- Covers the charging socket on top of a pool robot; pulled off by wet fingers and pushed back before each dive to 3 m.
- Datum: centre of the neck's top face, z up.
- Neck: 20 mm outside diameter, top edge chamfered 0.6 mm. It stands 9 mm out of the cover round it.
- A tether of 1 mm cord comes from an eye at x = -40, z = -14; two strands must hold on to the cap.
- A status lamp, 4 mm across, at (20, -19) must stay visible. A switch lever starts at x = 35.
- 30 kPa of water pressure from outside.
- Sun and chlorine.
- 40,000 a year.

Water pressure pushes the cap on with about 9 N, so it only has to seal lightly and stay put in handling. A soft TPE can do that by its own stretch, with no ring or thread.

The skirt goes 7.5 mm down the neck and stops 1.5 mm above the cover. Just under the top, a land 2.5 mm high is 0.55 mm smaller in radius than the neck, a stretch of 5.8%, and makes the seal. Below it six ribs grip the neck; the gaps between them let air out while the cap is pushed on.

The grip is 35 mm across and 6 mm thick, so fingers fit under its edge and the lamp stays clear. Notches round the rim and a shallow dish on top suit wet hands. A tab toward the eye has a 3.2 mm hole for the tether.

The injection mould parts under the grip, which keeps flash off the sealing land.

CAD program (FreeCAD, mm):

```python
"""Port cap. z = 0 is the skirt's lower end, 7.5 under the neck's top face."""

import math
import FreeCAD as App
import Part
from FreeCAD import Vector

neck_d = 20
cap_d = 35
cap_t = 6
cap_skirt = 7.5
cap_tab = 19
cap_tab_r = 5.5
cap_hole = 18
cap_notches = 19
cap_dish_r, cap_dish = 14, 0.9
cap_grip = 0.55  # by which the skirt's land is smaller than the neck's radius; the ribs are smaller by 0.4


def slope(degrees):
    return math.tan(math.radians(degrees))


def turned(*profile):
    """A body of revolution about z through the points (radius, z)."""
    points = [Vector(x, 0, z) for x, z in profile]
    face = Part.Face(Part.makePolygon(points + points[:1]))
    return face.revolve(Vector(0, 0, 0), Vector(0, 0, 1), 360)


def post(d, z0, z1, draft=0.75):
    """A round post, d across at z0, that narrows toward z1."""
    return Part.makeCone(d / 2, d / 2 - (z1 - z0) * slope(draft), z1 - z0, Vector(0, 0, z0))


def polar(shape, radius, angles):
    """Copies of the shape, moved out by the radius and turned about z to each angle."""
    moved = shape.translated(Vector(radius, 0, 0))
    return [moved.rotated(Vector(0, 0, 0), Vector(0, 0, 1), angle) for angle in angles]


r, top = cap_d / 2, cap_skirt + cap_t
lean = math.asin((r - cap_tab_r) / cap_tab)
a, b = math.sin(lean), math.cos(lean)


def outline(inset, z):
    """The cap's outline with its tab at height z, drawn in by the inset."""
    big, small = r - inset, cap_tab_r - inset
    p1 = Vector(-big * a, -big * b, z)
    p2 = Vector(-big * a, big * b, z)
    p3 = Vector(-cap_tab - small * a, small * b, z)
    p4 = Vector(-cap_tab - small * a, -small * b, z)
    return Part.Wire([
        Part.Arc(p1, Vector(big, 0, z), p2).toShape(),
        Part.LineSegment(p2, p3).toShape(),
        Part.Arc(p3, Vector(-cap_tab - small, 0, z), p4).toShape(),
        Part.LineSegment(p4, p1).toShape(),
    ])


cap = Part.makeLoft([outline(0, cap_skirt), outline(cap_t * slope(1), top)], True, True)
cap = cap.common(turned((0, 0), (26, 0), (26, top - 1.6), (12, top), (0, top)))  # crowned top
dish = (cap_dish_r**2 + cap_dish**2) / (2 * cap_dish)
# dished for the thumb
cap = cap.cut(Part.makeSphere(dish, Vector(0, 0, top + dish - cap_dish), Vector(0, 1, 0)))
notch_angles = [-108 + i * 216 / (cap_notches - 1) for i in range(cap_notches)]
cap = cap.cut(polar(post(4.6, cap_skirt, top, -1), r + 1.4, notch_angles))
cap = cap.cut(Part.makeCylinder(1.6, top + 1, Vector(-cap_hole, 0, 0)))

# Ribs in the skirt grip the neck and let the air out; a short land under the top seals it
neck, land = neck_d / 2, cap_skirt - 2.5
skirt = turned((neck + 0.6, 0), (neck + 1.9, 0), (neck + 2.2, cap_skirt + 1), (neck - cap_grip - 0.05, cap_skirt + 1), (neck - cap_grip, land), (neck + 0.3, land - 1))
rib = turned((0, 0.6), (0.6, 0.6), (1, 1.6), (1.05, land + 1), (0, land + 1))
ribs = polar(rib, neck - cap_grip + 1.15, [15 + i * 60 for i in range(6)])
cap = cap.fuse(skirt).removeSplitter()
cap = cap.multiFuse(ribs).removeSplitter()
cap = cap.cut(post(neck_d - 5.4, cap_skirt, cap_skirt + cap_t / 2, 5))

result = cap.removeSplitter()
Part.show(result)
```
